Driven straight from the motor of a small servo, this gear runs faster than any after it in the train, at up to 7,900 rpm, with 2.6 N·mm at stall. It turns on a fixed 1.0 mm steel pin between a floor boss at height 0 and a cover boss at 2.35 mm. The motor's nylon pinion (10 teeth, module 0.2, shift 0.4) stands 3.3 mm away with its teeth at 1.10 to 2.35 mm; the nylon wheel to be driven (42 teeth, module 0.25, shift -0.2) stands 6.8 mm away, 80° round the pin, at 0.2 to 1.0 mm. All teeth have a 22.5° pressure angle, and the line makes 200,000 servos a year with one such gear in each.

The input is high and the output low, so the gear stands upside down: the wheel on top, its pinion beneath. The wheel has 23 teeth, for 2.3:1, and is 4.96 mm across with a 1.0 mm face. The pinion has 12 teeth of module 0.25.

Speed matters more than strength here. The pinion carries 2.6 / 1.5 = 1.7 N, about 17 MPa over the 0.8 mm mesh. Acetal bears that easily and slides well on steel and against the two nylon mates. It is injection moulded in one shot.

The hub is 2.2 mm long, which leaves 0.15 mm of end play, and the bore is 1.05 mm. A collar 2.1 mm across under the pinion keeps the lower rubbing radius small. The wheel's upper face runs against the cover's boss, so a gate stub there would scrape. The gate therefore lies in a well 0.9 mm across and 0.3 mm deep.

CAD program (build123d, mm):

```python
"""First gear, centred on its pin. Heights are above the servo's base: the floor boss, at height 0 in the brief, is at z = 18.2 here."""

from collections import namedtuple
from math import acos, atan2, cos, degrees, pi, radians, sin, sqrt, tan
from build123d import *

UPPER_SEAM = 18.2
Mesh = namedtuple("Mesh", "module pinion wheel shift addenda centres z face")
PIN_OFFSET = 7.2
MESH_1 = Mesh(0.2, 10, 23, 0.4, (0.9, 1.3), 3.3, 19.45, 1.0)
MESH_2 = Mesh(0.25, 12, 42, 0.4, (0.95, 1.2), 6.8, 18.4, 0.8)
PRESSURE_ANGLE = radians(22.5)
BACKLASH = 0.04
TIP_CLEARANCE = 0.22  # modules
THRUST, THRUST_WIDTH, END_PLAY, RUNNING, BORE_BREAK = 0.12, 0.55, 0.1, 0.05, 0.1  # a thrust collar; play along and across a pin
WEB_R, WEB_RECESS = (1.5, 4.3), 0.12
GEAR_GATE, GEAR_GATE_D = (3.0, -0.25), 0.8  # only for gears with the wheel beneath; not used here
FIRST_GATE, GATE_WELL_D, GATE_WELL_DEPTH = (-1.3, 0), 0.9, 0.3  # the first gear's gate lies in a well, so that its stub stays under the thrust face
MIDDLE_AXIS = (0, -PIN_OFFSET)
MOTOR_AXIS = (0, -14.2)
REACH = MIDDLE_AXIS[1] - MOTOR_AXIS[1]
ALONG = (MESH_2.centres**2 - MESH_1.centres**2 + REACH**2) / (2 * REACH)
FIRST_AXIS = (sqrt(MESH_2.centres**2 - ALONG**2), MIDDLE_AXIS[1] - ALONG)
FIRST_PIN_D = 1.0
FIRST_HUB = (UPPER_SEAM + END_PLAY / 2, MESH_1.z + MESH_1.face)


def bearing_to(a, b):
    """Direction from axis a to axis b, in degrees."""
    return degrees(atan2(b[1] - a[1], b[0] - a[0]))


def polar(r, angle):
    return r * cos(angle), r * sin(angle)


def level(z):
    return Plane.XY.offset(z)


def toothed(module, teeth, shift, turn, addendum, dedendum):
    """Involute spur outline with round roots; one tooth points along turn."""
    pitch_r = module * teeth / 2
    base_r, tip_r, root_r = pitch_r * cos(PRESSURE_ANGLE), pitch_r + module * (addendum + shift), pitch_r - module * (dedendum - shift)
    start_r = max(base_r, root_r + 0.3 * module)
    thickness = module * (pi / 2 + 2 * shift * tan(PRESSURE_ANGLE)) - BACKLASH / 2

    def half(r):
        roll = acos(min(base_r / r, 1))
        return thickness / (2 * pitch_r) + tan(PRESSURE_ANGLE) - PRESSURE_ANGLE - tan(roll) + roll

    radii = [start_r + (tip_r - start_r) * t for t in (0, 0.12, 0.35, 0.65, 1)]
    step = 2 * pi / teeth
    with BuildSketch(mode=Mode.PRIVATE) as outline:
        with BuildLine():
            for k in range(teeth):
                a = radians(turn) + k * step
                Spline(*[polar(r, a - half(r)) for r in radii])
                ThreePointArc(polar(tip_r, a - half(tip_r)), polar(tip_r, a), polar(tip_r, a + half(tip_r)))
                Spline(*[polar(r, a + half(r)) for r in reversed(radii)])
                ThreePointArc(polar(start_r, a + half(start_r)), polar(root_r, a + step / 2), polar(start_r, a + step - half(start_r)))
        make_face()
    return outline.sketch


def pinion_outline(mesh, turn):
    own, mate = mesh.addenda
    return toothed(mesh.module, mesh.pinion, mesh.shift, turn, own, mate + TIP_CLEARANCE)


def wheel_outline(mesh, axis, driver):
    mate, own = mesh.addenda
    shift = mesh.centres / mesh.module - (mesh.pinion + mesh.wheel) / 2 - mesh.shift
    return toothed(mesh.module, mesh.wheel, shift, bearing_to(axis, driver) + 180 / mesh.wheel, own, mate + TIP_CLEARANCE)


def discs(places, d, z):
    with BuildSketch(level(z), mode=Mode.PRIVATE) as outline:
        with Locations(*places):
            Circle(d / 2)
    return outline.sketch


def rim(part, axis, d, z):
    """The circular edges of diameter d about an axis, at height z."""
    return part.edges().filter_by(GeomType.CIRCLE).filter_by(lambda e: abs(e.radius - d / 2) < 0.02 and (e.arc_center - Vector(*axis, z)).length < 0.01)


def annulus(radii, z):
    return discs([(0, 0)], 2 * radii[1], z) - discs([(0, 0)], 2 * radii[0], z)


axis = FIRST_AXIS
driver = MOTOR_AXIS
driven = MIDDLE_AXIS
wheel_mesh = MESH_1
pinion_mesh = MESH_2
hub = FIRST_HUB
pin_d = FIRST_PIN_D

low, high = wheel_mesh.z, wheel_mesh.z + wheel_mesh.face
upright = pinion_mesh.z > low
pinion, collar_z = ((high, hub[1] - THRUST), hub[1] - THRUST) if upright else ((hub[0] + THRUST, low), hub[0])
with BuildPart() as gear:
    extrude(Pos(Z=low) * wheel_outline(wheel_mesh, axis, driver), wheel_mesh.face)
    extrude(Pos(Z=pinion[0]) * pinion_outline(pinion_mesh, bearing_to(axis, driven)), pinion[1] - pinion[0])
    extrude(discs([(0, 0)], pin_d + 2 * THRUST_WIDTH, collar_z), THRUST)
    if upright:
        web = annulus(WEB_R, low) - discs([GEAR_GATE], GEAR_GATE_D, low)
        extrude(web, WEB_RECESS, dir=(0, 0, 1), mode=Mode.SUBTRACT)
    else:
        extrude(discs([FIRST_GATE], GATE_WELL_D, high), -GATE_WELL_DEPTH, mode=Mode.SUBTRACT)
    extrude(discs([(0, 0)], pin_d + RUNNING, hub[0]), hub[1] - hub[0], mode=Mode.SUBTRACT)
    chamfer([e for z in hub for e in rim(gear, (0, 0), pin_d + RUNNING, z)], BORE_BREAK)

result = gear.part
```
